- Finds a 19 mm white line on a black track ahead of a fast robot, up to 45 mm off to either side.
- Six analogue inputs are available, through an eight-way socket with 2.5 mm pitch, its pins 1.5 mm ahead of the bar's rear edge.
- Datum: the middle of that rear edge. Two M3 fixings 5.1 mm ahead, 16.5 mm to either side.
- Optical parts are leaded, with legs 2.54 mm apart and bodies up to 5.8 mm across, and look straight down.
- The bar sits at the far end of a light boom, so every gram slows the robot's turning.
- Hand soldered. One a year.

Six inputs mean six phototransistors, and each needs light from both sides, so seven emitters alternate with them. One part every four holes of a 2.54 mm grid puts the receivers 20.3 mm apart and the outermost 50.8 mm from the middle. That covers the 45 mm. The spacing is slightly more than the line's width, which I accept for the wider view.

The board is 1.6 mm FR4, bought drilled and routed, with 1 mm holes on the grid for hand soldering. The grid leaves out the places of chip resistors, socket and fixings. The socket's holes keep their own 2.5 mm pitch.

A full rectangle would be 130 × 17.8 mm. The optical parts run back toward the tips, one row at a time, and the front edge steps back with them five times a side. This removes about a third of the area, mostly at the ends, where mass resists turning most.

The model, in CadQuery:

```python
"""Sensor bar. The rear edge's middle is the origin; the front steps back by one row toward each tip."""

import math
import cadquery as cq

LEFT, RIGHT = -1, 1
SIDES = (LEFT, RIGHT)
M3 = 3.0
M3_HOLE = 3.2
GRID, GRID_HOLE, GRID_MARGIN, PERF_T, PERF_CORNER = 2.54, 1.0, 1.5, 1.6, 0.8
BAR_ROWS, BAR_COLUMNS, BAR_STEP = 6, 50, 4  # holes; one step and one optical part every four columns
BAR_SCREW_X = -2 * GRID
BAR_SCREW_Y = 6.5 * GRID
XH = (2.5, 2.45, 5.75, 0.5, 7.0, 0.8, 0.64, 0.95, 8.6)
RIBBON = ("black", "brown", "white", "red", "orange", "yellow", "green", "blue")


def row(count, pitch):
    """Evenly spaced places about zero."""
    return [(k - (count - 1) / 2) * pitch for k in range(count)]


def both_sides(half):
    """An outline from its right half, which is given from front to rear."""
    return [(x, -y) for x, y in half] + list(reversed(half))


def plate(outline, radius, thickness, holes):
    """A flat piece with rounded corners; holes: (diameter, places)."""
    flat = cq.Workplane("XY").polyline(outline).close().extrude(thickness).edges("|Z").fillet(radius)
    for d, places in holes:
        flat = flat.faces(">Z").workplane(origin=(0, 0, 0)).pushPoints(places).hole(d)
    return flat


def bar_hole(row_number, column):
    """Rows count forward from the rear edge; columns are half numbers, from the middle."""
    return round(-(row_number + 1) * GRID, 2), round(column * GRID, 2)


OPTICS = [(min(BAR_ROWS - 1, BAR_ROWS - abs(k)), BAR_STEP * k) for k in range(-BAR_ROWS, BAR_ROWS + 1)]  # row, column
EMITTERS = OPTICS[0::2]
BAR_RESISTORS = [(r - 1, c) if r else (r, c - math.copysign(2, c)) for r, c in EMITTERS]
BAR_ROW_ENDS = [(BAR_COLUMNS + 1) / 2] + [BAR_STEP * (BAR_ROWS - r) + 2.1 for r in range(1, BAR_ROWS)]  # in columns
BAR_SCREWS = [(BAR_SCREW_X, s * BAR_SCREW_Y) for s in SIDES]
BAR_SOCKET_PINS = [(-GRID_MARGIN, -y) for y in row(len(RIBBON), XH[0])]  # at the socket's own pitch


def bar_holes():
    """The grid, less the places of the chip resistors, the socket and the screws."""
    taken = [bar_hole(r, c + d) for r, c in BAR_RESISTORS for d in (-0.5, 0.5)] + [bar_hole(0, c) for c in row(len(RIBBON), 1)]
    grid = [bar_hole(r, c) for r in range(BAR_ROWS) for c in row(BAR_COLUMNS, 1) if abs(c) < BAR_ROW_ENDS[r]]
    return [p for p in grid if p not in taken and all(math.dist(p, s) > M3 for s in BAR_SCREWS)]


half = []
for r in reversed(range(BAR_ROWS)):
    half += [(-(r + 2) * GRID, BAR_ROW_ENDS[r] * GRID), (-(r + 1) * GRID if r else 0, BAR_ROW_ENDS[r] * GRID)]

result = plate(both_sides(half), PERF_CORNER, PERF_T, [(GRID_HOLE, bar_holes() + BAR_SOCKET_PINS), (M3_HOLE, BAR_SCREWS)])
```
